- Job: lift a vacuum capacitor's moving electrode by 20 mm, and close the lower end of its bellows.
- Datum: the underside, z = 0, in the lowest position.
- Below: a copper cup with a recess of 26.94 mm, 1 mm deep.
- Bellows cuff: 27 mm bore, from z = 1 to 3; the joint is made in a furnace and must be vacuum-tight.
- Guide: bronze bush, 16 JS7 bore, bearing from z = 26 to 63, with an air groove 2 mm wide. Play at most 0.05 mm.
- A fixed boss of 26 mm diameter ends at z = 26.
- At the top, a nut with an M10 x 1 thread reaches down to z = 70.5; its flange is at z = 81.5. Leave it 1 mm or more of adjustment.
- A fixed 6 mm screw passes the nut and reaches z = 68, or 48 relative to the raised sleeve.
- During assembly an M5 rod from above holds the part.
- Pull: 200 N. Yearly need: 2,000.

The sleeve goes through the furnace and must then slide, so copper, soft after heating, is out. Stainless 304 keeps its form, and nickel on the foot lets the filler wet it. It is turned from bar.

The stem is 15.97 js7, which gives 0.012 to 0.048 mm of play. The foot is solid, so the vacuum seal has no thread or hole through it. It is 26.9 mm across and 3 mm high: 1 mm sits in the cup and 2 mm in the cuff. A 1 mm cone above leads the cuff on, and the raised foot stops 2 mm below the boss.

At 79.5 mm long, the stem ends 2 mm under the nut's flange, which leaves room to adjust. The top is tapped M10 x 1 for 13 mm. A 9 mm bore continues to 34 mm depth and clears the screw by 2.5 mm when raised.

Below it is a blind M5 hole for the rod. A 2 mm cross hole vents the bore into the guide's groove.

The model, in build123d:

```python
"""Sleeve."""

from build123d import *

EDGE = 0.3
BELLOWS_BORE = 27
CUFF_H, CUFF_PLAY, LEAD_IN = 2, 0.1, 1
CUFF_D = BELLOWS_BORE - CUFF_PLAY
BOSS_D = 26
BUSH_BORE = 16
VENT_W = 2
SLIDE_PLAY, SLEEVE_L, SLEEVE_SEAT, SLEEVE_ROOM, SLEEVE_VENT_Z = 0.03, 79.5, 1, 34, 48
SLEEVE_D = BUSH_BORE - SLIDE_PLAY
SLEEVE_FOOT_H = SLEEVE_SEAT + CUFF_H
ROD_D, ROD_PITCH, ROD_THREAD, ROD_DRILL = 5, 0.8, 7, 10  # ISO M5, for the rod that holds it during assembly
NUT_D = 10
NUT_PITCH = 1
SLEEVE_THREAD = 13
ON_BASE = (Align.CENTER, Align.CENTER, Align.MIN)


def rims(part, *places):
    """The round edges at each (diameter, z)."""
    return [e for e in part.edges().filter_by(GeomType.CIRCLE) for d, z in places
            if abs(e.radius - d / 2) < 1e-4 and abs(e.arc_center.Z - z) < 1e-4]


with BuildPart() as sleeve:
    Cylinder(SLEEVE_D / 2, SLEEVE_L, align=ON_BASE)
    Cylinder(CUFF_D / 2, SLEEVE_FOOT_H, align=ON_BASE)
    with Locations((0, 0, SLEEVE_FOOT_H)):
        Cone(CUFF_D / 2, BOSS_D / 2, LEAD_IN, align=ON_BASE)
    with Locations((0, 0, SLEEVE_L)):
        CounterBoreHole((NUT_D - NUT_PITCH) / 2, NUT_D / 2, SLEEVE_THREAD, SLEEVE_ROOM)
    with Locations((0, 0, SLEEVE_L - SLEEVE_ROOM)):
        CounterBoreHole((ROD_D - ROD_PITCH) / 2, ROD_D / 2, ROD_THREAD, ROD_DRILL)
    chamfer(rims(sleeve, (CUFF_D, 0), (SLEEVE_D, SLEEVE_L)), EDGE)
    with Locations(Location((SLEEVE_D / 2, 0, SLEEVE_VENT_Z), (0, 90, 0))):  # vent into the bush's groove
        Hole(VENT_W / 2, SLEEVE_D / 2)

result = sleeve.part
```
